- **Job:** rear plate of a slide-in tray of four fans. It clamps them from behind, carries a circuit board and guides the tray into its bay.
- **Datum:** middle of the face that touches the fans; x right, y away from the fans, z up.
- **Bay:** 168.4 × 41.6. A 3 mm roof stop begins at y 10.5; the tray must pass it upright and hit it upside down. Free depth 30.5.
- **Fans:** 40 square, bore 38, hub 22, at x ±21.25 and ±63.75. The rotor starts 1 mm inside; no 12 mm finger may reach its blades.
- **Screws:** 3 mm shanks at (−16, +16) and (+16, −16) from each fan's centre.
- **Leads:** sleeved bundles 2.6 square, plugs already fitted, pass at z 9.75 to 14.25: two at x −42.5, one each at 0 and 42.5. Fans are set from the right.
- **Ties:** 2.5 × 1, at x −38, 4.5 and 47, y 8.5.
- **Board:** underside at z −15.6, on 4 mm posts at y 17.5; M3 from below at x −51.7 and −0.9, a loose foot at 41.1.
- **Load:** 50 N towards the fans at x −26.3, z −9.6.
- **Need:** 20,000 a year, dry rooms.

One bent sheet does all of this: a wall, a short top lip and a long floor, in 1 mm galvanised DX51D from a progressive die. It is 168 × 41.2, which leaves 0.4 to slide.

The lip ends at y 3.8, short of the roof stop. The floor reaches 12.5 and its tongue 23.5, so an upside-down tray is caught.

A 38 mm opening comes within 1.6 of the wall's edge, inside the 1.8 bend, so a 12.4 slot carries each one out through both bends. A 22.5 disc on four spokes guards the blades and leaves a 7.75 ring.

Plugs cannot be threaded through, so the 3.3 lead slots are open at the top. Each mouth is offset 4.3 to the left, where the next fan covers it.

Raised bridges take the ties with nothing below the floor, and the board's screws are countersunk. The 50 N acts 10.5 above the floor's middle: 525 / (108.5 × 1² / 6) = 29 MPa across the tongue's root.

CAD program (CadQuery, mm):

```python
"""Carrier. Wall behind the fans, with a top lip and a floor that ride in the bay."""

import math

import cadquery as cq

FANS = 4
FAN_PITCH = 42.5
FAN_SIZE = 40
FAN_HOLES = 32
FAN_BORE = 38
FAN_X = [(i - (FANS - 1) / 2) * FAN_PITCH for i in range(FANS)]
GAP_X = [x + FAN_PITCH / 2 for x in FAN_X[:-1]]
POSTS = [(x - side * FAN_HOLES / 2, side * FAN_HOLES / 2) for x in FAN_X for side in (1, -1)]
BAY_W, BAY_H = 168.4, 41.6
BAY_PLAY = 0.4
SHEET = 1
WIDTH = BAY_W - BAY_PLAY
CARRIER_H = BAY_H - BAY_PLAY
CARRIER_R = 0.8
CARRIER_OUT = CARRIER_R + SHEET
TOP_LIP = 3.8
TOP_CHAMFER = 1.5
AIR_SLOT = 12.4
GUARD_D, SPOKE = 22.5, 2  # finger guard over each inlet
FLOOR = 12.5
FLOOR_CHAMFER = 3
FLOOR_R = 2
TONGUE = 23.5
TONGUE_LEFT, TONGUE_RIGHT = -63.5, 45
TONGUE_CHAMFER = 3
WIRE_SLOT = 3.3
WIRE_NOTCH_X, WIRE_NOTCH_Z = -4.3, 17  # from the middle of a gap between fans
EYE_Z, EYE_L = 12, 4.5
WIRE_PATH = [(WIRE_NOTCH_X, CARRIER_H / 2), (WIRE_NOTCH_X, WIRE_NOTCH_Z), (0, EYE_Z + EYE_L / 2), (0, EYE_Z - EYE_L / 2)]
BRIDGE_L, BRIDGE_W, BRIDGE_H = 12.5, 3, 2.25
BRIDGE_X = [x + 4.5 for x in GAP_X]
BRIDGE_Y = 8.5
WALL_HOLE_D = 3.4
SINK_D = 5
SINK_HOLE_D = 3.8
BOARD_X, BOARD_Y = -26.3, 17.5
BOARD_SCREWS = (-25.4, 25.4)


def floor_outline():
    """The carrier's floor from the wall round the tongue and back."""
    side, c, k = WIDTH / 2, FLOOR_CHAMFER, TONGUE_CHAMFER
    return [(side, 0), (side, FLOOR - c), (side - c, FLOOR), (TONGUE_RIGHT, FLOOR), (TONGUE_RIGHT, TONGUE - k), (TONGUE_RIGHT - k, TONGUE),
            (TONGUE_LEFT + k, TONGUE), (TONGUE_LEFT, TONGUE - k), (TONGUE_LEFT, FLOOR), (c - side, FLOOR), (-side, FLOOR - c), (-side, 0)]


under, top = -CARRIER_H / 2, CARRIER_H / 2
carrier = (
    cq.Workplane("YZ")
    .moveTo(TONGUE, under)
    .lineTo(CARRIER_OUT, under)
    .tangentArcPoint((0, under + CARRIER_OUT), relative=False)
    .lineTo(0, top - CARRIER_OUT)
    .tangentArcPoint((CARRIER_OUT, top), relative=False)
    .lineTo(TOP_LIP, top)
    .lineTo(TOP_LIP, top - SHEET)
    .lineTo(CARRIER_OUT, top - SHEET)
    .tangentArcPoint((SHEET, top - CARRIER_OUT), relative=False)
    .lineTo(SHEET, under + CARRIER_OUT)
    .tangentArcPoint((CARRIER_OUT, under + SHEET), relative=False)
    .lineTo(TONGUE, under + SHEET)
    .close()
    .extrude(WIDTH / 2, both=True)
)
carrier = carrier.edges("|Z").edges(">Z").chamfer(TOP_CHAMFER)
floor = (
    cq.Workplane("XY")
    .polyline(floor_outline())
    .close()
    .extrude(CARRIER_H / 2, both=True)
    .edges("|Z and (not <Y)")
    .fillet(FLOOR_R)
)
carrier = carrier.intersect(floor)

# Guarded air openings, run out through both bends
opening = (
    cq.Sketch()
    .circle(FAN_BORE / 2)
    .rect(AIR_SLOT, CARRIER_H)
    .circle(GUARD_D / 2, mode="s")
    .rect(FAN_SIZE, SPOKE, 45, mode="s")
    .rect(FAN_SIZE, SPOKE, -45, mode="s")
    .clean()
)
carrier = carrier.cut(
    cq.Workplane("XZ").pushPoints([(x, 0) for x in FAN_X]).placeSketch(opening).extrude(-CARRIER_OUT)
)
carrier = carrier.cut(
    cq.Workplane("XZ").pushPoints(POSTS).circle(WALL_HOLE_D / 2).extrude(-CARRIER_OUT)
)

# Slots down which the leads are laid
for (ax, az), (bx, bz) in zip(WIRE_PATH, WIRE_PATH[1:]):
    length = math.hypot(bx - ax, bz - az)
    angle = math.degrees(math.atan2(bz - az, bx - ax))
    carrier = carrier.cut(
        cq.Workplane("XZ")
        .pushPoints([(x + (ax + bx) / 2, (az + bz) / 2) for x in GAP_X])
        .slot2D(length + WIRE_SLOT, WIRE_SLOT, angle)
        .extrude(-TOP_LIP)
    )

# Bridges for the cable ties
bridge = (
    cq.Workplane("XZ", origin=(0, BRIDGE_Y, under))
    .polyline([(-BRIDGE_L / 2, 0), (BRIDGE_L / 2, 0), (BRIDGE_L / 2 - BRIDGE_H, BRIDGE_H), (BRIDGE_H - BRIDGE_L / 2, BRIDGE_H)])
    .close()
    .extrude(BRIDGE_W / 2, both=True)
)
for x in BRIDGE_X:
    carrier = carrier.union(bridge.translate((x, 0, SHEET))).cut(bridge.translate((x, 0, 0)))

# Board screws, sunk from below
underside = cq.Workplane(cq.Plane((BOARD_X, BOARD_Y, under), (1, 0, 0), (0, 0, -1)))
carrier = (
    carrier.copyWorkplane(underside)
    .pushPoints([(x, 0) for x in BOARD_SCREWS])
    .cskHole(SINK_HOLE_D, SINK_D, 90, depth=SHEET)
)

result = carrier
```
